On top of a servo motor, a box must join the winding to the installer's cables and keep out dust and water jets (1,500 a year). The datum is the 25 mm lead hole's centre, on the motor's flat top; four M5 threads surround it, 64 mm apart across the shaft and 19 mm along it, under a seal 1 mm thick when clamped. An air jacket lies with its top 12 mm above the flat and has a window of 82 × 35.5 mm round the hole. Two cables rise through the jacket 112 mm behind the datum, 24.5 mm either side, each in an M16 gland. Inside go a three-stud block (fixings 96 mm apart), a small strip (52 mm) and an M5 earth screw. The front takes an M32 and an M16 gland and a round socket with a 36 mm square flange, which needs a 24 mm hole and four M3 threads in a 29 mm square.

Bosses, pads and a hollow neck in one sealed shell call for a casting. A356 in a gravity die suits the volume, with only the rim, the neck's foot and the front face milled.

The neck is 80 × 34 mm, so it passes the window with at least 0.75 mm a side. It is 11.8 mm long. With the 1 mm seal, the box's floor stands 0.8 mm above the jacket and four 1 mm washers in the seal take the clamping.

The body is 170 × 168 × 57 mm and reaches 131 mm behind the datum, to take in both rising cables. Walls are 4.5 mm. The front wall is 8 mm at the rim, because the glands screw into it and a pitch of 1.5 mm then gets five turns. Pads that end 16 mm above the box's underside carry the terminals, so their screws end in blind holes. Four corner pillars take the lid's screws outside the sealed room.

CAD program (build123d, mm):

```python
"""Terminal box.

x runs forward along the shaft from the middle of the body, and z up from its underside: the brief's datum lies at x = 46, z = -12.8.
NECK_Z, RISER_Z and BOX_FRONT are places along the shaft, measured from the motor's flange face.
"""

import math
from collections import namedtuple
from build123d import *

FRAME = 200
WASHER = (5.3, 9, 1)  # bore, outside, thickness of the M5 stop washers in the neck's seal
STOCK, DRAFT_OUT, DRAFT_IN, CAST_R = 1.5, 2, 3, 2
JACKET = 224
NECK_Z, NECK, NECK_SCREWS, LEAD_HOLE_D = -355, (34, 80), (19, 64), 24
RISER_AT = 24.5
RISER_Z = -467
BOX_FRONT, BOX_W, BOX_H, BOX_WALL, BOX_FRONT_WALL = -316, 168, 57, 4.5, 8
BOX_L, BOX_CORNER_R = 170, 5
BOX_MID = BOX_FRONT - BOX_L / 2
NECK_GASKET = (1.5, WASHER[2])
BOX_LIFT = 0.8
PILLAR_R = 7.5
NECK_X, NECK_H = NECK_Z - BOX_MID, (JACKET - FRAME) / 2 + BOX_LIFT - NECK_GASKET[1]
NECK_FLOOR = 4
LID_INSET = 8
FITTING_Z, BIG_GLAND_Y, SMALL_GLAND_Y, SOCKET_Y, SOCKET_PITCH = 30, -22, 18, 54, 29
SOCKET_HOLE_D = 24
PAD_TOP = 16
BLOCK_X = -25
BLOCK_PITCH = 96
EARTH_PAD, STRIP_AT, STRIP_PITCH = (15, -62), (-29, -66), 52
PITCH = {3: 0.5, 4: 0.7, 5: 0.8, 6: 1, 8: 1.25, 12: 1.75, 16: 1.5, 32: 1.5}
CLEAR = {3: 3.4, 4: 4.5, 5: 5.5, 6: 6.6, 8: 9}
CUT = Mode.SUBTRACT


def tan(degrees):
    return math.tan(math.radians(degrees))


def corners(a, b, x=0, y=0):
    return [(x + i * a / 2, y + j * b / 2) for i in (-1, 1) for j in (-1, 1)]


def both_ways(v, mid=0):
    return mid - v, mid + v


def polygon(points, mode=Mode.ADD):
    points = list(points)
    turning = sum(a[0] * b[1] - a[1] * b[0] for a, b in zip(points, points[1:] + points[:1]))
    Polygon(*(points if turning > 0 else points[::-1]), align=None, mode=mode)


def block(x, y, z, mode=Mode.ADD):
    with Locations((sum(x) / 2, sum(y) / 2, sum(z) / 2)):
        Box(abs(x[1] - x[0]), abs(y[1] - y[0]), abs(z[1] - z[0]), mode=mode)


def drafted(sketch, z, draft, mode=Mode.ADD):
    """The sketch at z[0], drawn to z[1] with its walls leaning in."""
    with BuildPart(mode=Mode.PRIVATE) as body:
        extrude(sketch, amount=abs(z[1] - z[0]), taper=draft)
        if z[1] < z[0]:
            mirror(about=Plane.XY, mode=Mode.REPLACE)
    with Locations((0, 0, z[0])):
        add(body.part, mode=mode)


def spin(profile, mode=Mode.ADD, rounded=()):
    """rounded: the numbers of the corners that get the foundry's radius."""
    with BuildSketch(Plane.XZ) as section:
        polygon(profile)
        for k in rounded:
            fillet(section.vertices().sort_by_distance(profile[k])[0], CAST_R)
    revolve(section.sketch, Axis.Z, mode=mode)


Holes = namedtuple("Holes", "plane points kind d depth mouth", defaults=[0])


def drill_size(holes):
    """Diameter and full depth of the drill: a tap drill goes three pitches past the thread."""
    if holes.kind == "tap":
        return round(holes.d - PITCH[holes.d] + 0.01, 1), holes.depth + 3 * PITCH[holes.d]
    return holes.d, holes.depth


def bore_holes(*sets):
    for holes in sets:
        d, depth = drill_size(holes)
        r, point = holes.d / 2, 0 if holes.kind == "flat" else d / 2 / tan(59)
        mouth = [(holes.mouth / 2, 0), (r, r - holes.mouth / 2)] if holes.mouth else [(r, 0)]
        thread = [(r, -holes.depth), (d / 2, -holes.depth)] if holes.kind == "tap" else []
        with BuildPart(mode=Mode.PRIVATE) as tool:
            spin([(0, 0), *mouth, *thread, (d / 2, -depth), (0, -depth - point)])
        with Locations(*on(holes.plane, holes.points)):
            add(tool.part, mode=CUT)


def on(plane, points):
    return [plane.location * Pos(x, y) for x, y in points]


def facing_front(z):
    return Plane.XY.offset(z)


LID_SCREWS = corners(BOX_L - 2 * LID_INSET, BOX_W - 2 * LID_INSET)
BOX_NECK_SCREWS = corners(*NECK_SCREWS, NECK_X)
BLOCK_SCREWS, STRIP_SCREWS = [(BLOCK_X, y) for y in both_ways(BLOCK_PITCH / 2)], [(x, STRIP_AT[1]) for x in both_ways(STRIP_PITCH / 2, STRIP_AT[0])]
RISERS = [(RISER_Z - BOX_MID, y) for y in both_ways(RISER_AT)]  # the two rising cables: the blower's and the encoder's
BOX_WALL_FACE = Plane.YZ.offset(BOX_L / 2)
SOCKET_SCREWS = corners(SOCKET_PITCH, SOCKET_PITCH, SOCKET_Y, FITTING_Z)
BOX_TOP_HOLES = [
    Holes(facing_front(BOX_H), LID_SCREWS, "tap", 5, 11, 5.6),
    Holes(facing_front(PAD_TOP), [*BLOCK_SCREWS, *STRIP_SCREWS, EARTH_PAD], "tap", 5, 9.5, 5.6),
    Holes(facing_front(BOX_WALL), BOX_NECK_SCREWS, "drill", CLEAR[5], BOX_WALL + NECK_H + 1),
    Holes(facing_front(BOX_WALL), [(NECK_X, 0)], "drill", LEAD_HOLE_D, BOX_WALL + NECK_H + 1),
    Holes(facing_front(BOX_WALL), RISERS, "tap", 16, BOX_WALL + 3),
]
BOX_FRONT_HOLES = [
    Holes(BOX_WALL_FACE, [(BIG_GLAND_Y, FITTING_Z)], "tap", 32, BOX_FRONT_WALL + 5),
    Holes(BOX_WALL_FACE, [(SMALL_GLAND_Y, FITTING_Z)], "tap", 16, BOX_FRONT_WALL + 5),
    Holes(BOX_WALL_FACE, [(SOCKET_Y, FITTING_Z)], "drill", SOCKET_HOLE_D, BOX_FRONT_WALL + 3),
    Holes(BOX_WALL_FACE, SOCKET_SCREWS, "tap", 3, 5.3),
]


def box_opening():
    """Inside the rim, between the four corner pillars."""
    with BuildSketch(mode=Mode.PRIVATE) as opening:
        with Locations(((BOX_WALL - BOX_FRONT_WALL) / 2, 0)):
            Rectangle(BOX_L - BOX_WALL - BOX_FRONT_WALL, BOX_W - 2 * BOX_WALL)
        with Locations(*corners(BOX_L, BOX_W)):
            RectangleRounded(2 * (LID_INSET + PILLAR_R), 2 * (LID_INSET + PILLAR_R), PILLAR_R, mode=CUT)
        offset(amount=-BOX_CORNER_R)
        offset(amount=BOX_CORNER_R)
    return opening.sketch


def box_room(z, depth):
    """The room inside the box, from the rim at z."""
    with BuildPart(mode=Mode.PRIVATE) as room:
        drafted(box_opening(), (z, z + depth), DRAFT_OUT)
        fillet(room.edges().filter_by_position(Axis.Z, *both_ways(0.1, z + depth)), CAST_R)
    return room.part


def terminal_box_casting():
    rim, extra = BOX_H + STOCK, STOCK + BOX_H * tan(DRAFT_OUT)
    with BuildPart() as casting:
        with BuildSketch(mode=Mode.PRIVATE) as walls:
            with Locations((extra / 2, 0)):
                RectangleRounded(BOX_L + extra, BOX_W, 5)
        drafted(walls.sketch, (rim, 0), DRAFT_OUT)
        with BuildSketch(mode=Mode.PRIVATE) as neck:  # reaches through the jacket
            with Locations((NECK_X, 0)):
                RectangleRounded(*NECK, 4)
        drafted(neck.sketch, (0, -NECK_H - STOCK), DRAFT_OUT)
        add(box_room(rim, BOX_WALL - rim), mode=CUT)
        with BuildSketch(mode=Mode.PRIVATE) as well:  # hollows the neck
            with Locations((NECK_X, 0)):
                SlotOverall(NECK_SCREWS[1] - 4, NECK_SCREWS[0] + 1, rotation=90)
                SlotOverall(NECK[1] - 8, 9, rotation=90)
                Circle(LEAD_HOLE_D / 2 + 1.8)
        drafted(well.sketch, (BOX_WALL, NECK_FLOOR - NECK_H), DRAFT_IN, CUT)
        with Locations(*[(x, y, -NECK_H - STOCK) for x, y in BOX_NECK_SCREWS]):  # cored leads of the screw holes
            Cone(2.5, 1.9, NECK_H + STOCK, align=(Align.CENTER, Align.CENTER, Align.MIN), mode=CUT)
        with Locations(*[(x, y, (PAD_TOP + BOX_WALL - 1) / 2) for x, y in BOX_TOP_HOLES[1].points]):  # pads
            Cone(7, 6, PAD_TOP - BOX_WALL + 1)
    return casting.part


with BuildPart() as box:
    add(terminal_box_casting())
    wide = both_ways(BOX_L)
    block(wide, wide, (BOX_H, BOX_H + 5), CUT)
    block(wide, wide, (-NECK_H, -NECK_H - 5), CUT)
    block((BOX_L / 2, BOX_L), wide, wide, CUT)
    bore_holes(*BOX_TOP_HOLES, *BOX_FRONT_HOLES)

result = box.part
```
